Please design the left support of a 120 kg noodle machine, which stands on two such supports, and on a third without bolts, above a stainless deck. The machine's flat base plate is 100 mm above the deck. Take the front edge of that plate as zero. Two M8 bolts come down through it, 133 and 273 mm back, in line front to back; a spanner must reach their nuts from the left.

Under the deck a 40 mm frame tube runs front to back, its middle 18 mm to the right of the bolt line. The flat back of the third support stands in that same plane, so nothing may pass it. The plate ends 15 mm to the left of the bolts, and the support shouldn't stick out. Flour and water get everywhere, and the deck is washed daily. One per machine, 100 a year.

The support needs a flat top for the bolts, a flat foot to weld to the deck, and an open side for a spanner. A channel on edge has all three, and only needs sawing and two holes.

I take 100 x 50 x 5 mm channel in stainless 304, which welds to the deck and can be washed, and saw its flanges down to 33 mm. Its height fills the gap exactly. The web stands against the third support, over the middle of the frame tube, so the weight goes into the tube and not into thin sheet. The flanges reach 33 mm to the left and end flush with the plate.

It is 300 mm long, starts at the plate's front edge and ends 27 mm behind the rear bolt. The two 9 mm holes are drilled in the top flange only.

With no help from the third support, half the machine is 590 N, 15.5 mm from the web's middle. That bends the web with 9.1 N m, or 7 MPa.

The part in FreeCAD (millimetres):

```python
"""Left beam."""

import FreeCAD as App
import Part
from FreeCAD import Vector

CLEAR = {2.5: 2.9, 3: 3.4, 4: 4.5, 5: 5.5, 6: 6.6, 8: 9, 10: 11}  # ISO 273 medium

BEAM, BEAM_LENGTH = (100, 33, 5), 300
BEAM_X = (-207, 440)
BASE_SCREWS = [Vector(x, y, 0) for x in (BEAM_X[0] - 18, BEAM_X[1] - 18) for y in (100, 240)]

BEAM_Y = (-33, 40)  # front ends of the left and the right beam; like the screws' y, from the machine's front face, 33 behind the plate's front edge. The part itself starts at that edge
holes = [s.y - BEAM_Y[0] for s in BASE_SCREWS[:2]]

high, wide, wall = BEAM
points = [(0, 0), (0, high), (-wide, high), (-wide, high - wall), (-wall, high - wall), (-wall, wall), (-wide, wall), (-wide, 0)]
profile = Part.makePolygon([Vector(x, 0, z) for x, z in [*points, points[0]]])
p = Part.Face(profile).extrude(Vector(0, BEAM_LENGTH, 0))
for y in holes:
    p = p.cut(Part.makeCylinder(CLEAR[8] / 2, wall, Vector(-18, y, high - wall)))

result = p
Part.show(result)
```
